A vertical lead screw raises a rover's scoop. This part closes the lower end of the lift and holds the screw's bottom bearing; one a year.

Datum: the screw's axis, and the plane of the lift base's lower end, with heights counted down. The base's end is 46 mm wide and lies from 28 to 49 mm behind the axis. At 38 mm behind it has two M5 threads at ±5.5 mm and two 4 mm dowels at ±17, which stand out 8 mm. The 608 bearing (22 x 7, inner ring 12.5 across) fills the first 7 mm below the plane and must slide in from above.

The carriage comes down to this plane and stops there on your part, with up to 950 N. Its legs pass on both sides, 32 mm apart, from 13 mm behind the axis forward; a plate across their front, 16 mm ahead of the axis, comes down with them past your part. In the judges' load test the bearing presses down with 480 N. Sand gets in.

The foot is a bracket that reaches out under the screw and also serves as the end stop. I mill it from 10 mm 6061-T6 and anodise it. Bearing seat and dowel holes are cut in one set-up, since together they place the screw.

Under the base it is the full 46 mm wide. Further out it narrows to a round nose of 30 mm, which passes between the carriage's legs with 1 mm a side and 1 mm to the plate in front; 6.5 mm radii ease the step.

The seat is 22 mm across and 7 deep, open at the top with a small lead-in. Below it an 18 mm hole leaves a ledge under the outer ring only, so the inner ring turns free.

The carriage's 950 N bends the foot most at the line of screws and dowels: 950 x 0.038 = 36 N m. The holes leave 27 mm of width there, or 450 mm³, so the stress is 80 MPa. Each M5 screw then pulls about 2.1 kN.

The model, in build123d:

```python
"""Lift foot."""

from build123d import *

SIDES = (-1, 1)  # right, left
CLEAR = {2.5: 2.9, 3: 3.4, 4: 4.5, 5: 5.5, 6: 6.6}  # clearance holes
LEAD_IN = 0.5
SHEET = 3
FRAME_L = 1000
END_X = FRAME_L / 2
WALL_X = END_X + SHEET
BASE_W = 46
BLEND = 6.5
BASE_END_HOLES, BASE_DOWELS = ([(514, s * y) for s in SIDES] for y in (5.5, 17))
DOWEL_HOLE = 4.03
SCREW_X = 552
LIFT_BEARING_D, LIFT_BEARING_W, LIFT_RELIEF = 22, 7, 18  # sealed 608 bearings in H7 seats
NOSE_R = 15
FOOT_T = 10
FOOT_HEEL = 531


def rectangle(x0, y0, x1, y1, radius=0, mode=Mode.ADD):
    with Locations(((x0 + x1) / 2, (y0 + y1) / 2)):
        RectangleRounded(abs(x1 - x0), abs(y1 - y0), radius, mode=mode) if radius else Rectangle(abs(x1 - x0), abs(y1 - y0), mode=mode)


def holes(d, points):
    with Locations(*points):
        Circle(d / 2, mode=Mode.SUBTRACT)


def half_section(points):
    """The section of a round piece, from (radius, z) points."""
    with BuildSketch(Plane.XZ) as section:
        Polygon(*points, align=None)
    return section.sketch


def from_screw(points):
    return [(x - SCREW_X, y) for x, y in points]


def bearing_seat():
    r = LIFT_BEARING_D / 2
    revolve(half_section([(0, 0), (r + LEAD_IN, 0), (r, -LEAD_IN), (r, -LIFT_BEARING_W), (0, -LIFT_BEARING_W)]), Axis.Z, mode=Mode.SUBTRACT)


heel = FOOT_HEEL - SCREW_X
with BuildPart() as part:
    with BuildSketch() as plan:
        rectangle(WALL_X - SCREW_X, -BASE_W / 2, heel, BASE_W / 2, 1)
        SlotCenterPoint((heel / 2, 0), (0, 0), 2 * NOSE_R)
        fillet(plan.vertices().filter_by(lambda v: abs(v.X - heel) < 0.1 and abs(v.Y) < NOSE_R + 0.1), BLEND)
        holes(LIFT_RELIEF, [(0, 0)])
        holes(CLEAR[5], from_screw(BASE_END_HOLES))
        holes(DOWEL_HOLE, from_screw(BASE_DOWELS))
    extrude(amount=-FOOT_T)
    bearing_seat()

result = part.part
```
